A wheeled shore cart has a welded frame of 40 mm square mild steel rails, closed by sheet panels. This is one corner post. Heights are from its foot.

- A 20 mm thick steel cap with a lifting eye sits on top, its upper face at 1,240 mm and the middle of the eye's ring at 1,272 mm. The eye's thread goes right through the cap.
- A castor pad, 120 mm square and 10 mm thick, lies under the foot and covers the tube's bore but for a sliver at the outer corner.
- Rails butt against the two inner faces with their undersides at 0, 74 and 1,200 mm, and one more at 555 mm from the end frame. Outer faces lie flush.
- The end panel's 4.8 mm tapping screws enter one outer face at 142, 482, 822 and 1,132 mm.
- The side panel's enter the other at 172, 422, 672, 917 and 1,157 mm.
- An M6 earth stud is welded to the inner face opposite the side panel, at 729 mm. It earths the frame and that panel, and stays bare of paint.
- The cart weighs up to 800 kg. Two eyes may carry it all, with slings at 45 degrees; the top rails take the sideways pull.
- It stands outdoors.
- 40 a year.

Flush joints with 40 mm rails point to the same section for the post: 40 x 40 x 2 mm box tube in S235, sawn to 1,220 mm so that the cap brings it to full height. It welds to the rails and is painted with the frame, with the earth stud masked.

Lifting loads it well within its strength. Two posts share 800 kg, so each carries 3.9 kN; over 294 mm² of steel that is 13 MPa. At 45 degrees the sling also pulls sideways with 3.9 kN, 52 mm above the middle of the top rails, which bends the joint with 204 N m. If the post took all of that, and toward its corner (69,400 mm⁴, 26.6 mm out), it would add 78 MPa. That makes about 90 MPa, against a yield of 235. The wall is settled by the panel screws instead. A 4.8 tapping screw has a pitch of 1.6 mm, so a 2 mm wall holds a full turn of thread and no nuts are needed inside a closed tube.

The pilot holes are 3.9 mm, four in the end face and five in the side face. Each goes through one wall only, on the face's centre line.

Rain can seep in by the eye's thread and the screws. With a plain sawn foot it would stand on the castor pad, where the bare inside rusts. So the end face's wall has a half-round notch at the foot, 8 mm wide and 4 mm high, where no panel covers it. It reaches right down to the pad; a whole 8 mm hole centred 6 mm up would hold back 2 mm of water. Weld and paint must leave the notch open.

The part in FreeCAD (millimetres):

```python
"""Rear right post."""

import FreeCAD as App
import Part
from FreeCAD import Vector

CART_TOP = 1378
TUBE = 40
TUBE_WALL = 2
CASTOR_H = 128
CASTOR_PAD_T = 10
FRAME_Z = CASTOR_H + CASTOR_PAD_T
POST_CAP_T = 20
PANEL_PILOT = 3.9
DRAIN_D = 8
POST_SCREW_ZS = (310, 560, 810, 1055, 1295)
END_SCREW_ZS = (280, 620, 960, 1270)
X = Vector(1, 0, 0)
Y = Vector(0, 1, 0)


def drill(shape, d, places, depth):
    """Holes below places (at, way), where way points out of the face."""
    return shape.cut([Part.makeCylinder(d / 2, depth, at, way * -1) for at, way in places])


def rounded_bar(w, h, r, length):
    """Solid bar along z, with rounded corners."""
    bar = Part.makeBox(w, h, length, Vector(-w / 2, -h / 2, 0))
    return bar.makeFillet(r, [e for e in bar.Edges if e.BoundBox.ZLength > length / 2])


def box_tube(w, h, wall, length, d=0, at=()):
    """Hollow section along z, with holes (way, z) through single walls."""
    tube = rounded_bar(w, h, 2 * wall, length).cut(
        rounded_bar(w - 2 * wall, h - 2 * wall, wall, length)
    )
    if at:
        tube = drill(tube, d, [(Vector(way.x * w / 2, way.y * h / 2, z), way) for way, z in at], wall + 1)
    return tube


POST_H = CART_TOP - POST_CAP_T - FRAME_Z


def frame_tube(length, at=()):
    return box_tube(TUBE, TUBE, TUBE_WALL, length, PANEL_PILOT, at)


end = X
face = Y
zs = POST_SCREW_ZS

post = frame_tube(POST_H, [(end, z - FRAME_Z) for z in END_SCREW_ZS] + [(face, z - FRAME_Z) for z in zs])
post = drill(post, DRAIN_D, [(Vector(TUBE / 2, 0, 0), end)], TUBE_WALL + 1)  # half a hole at the foot: drains the bore down to the castor pad

result = post.removeSplitter()
Part.show(result)
```
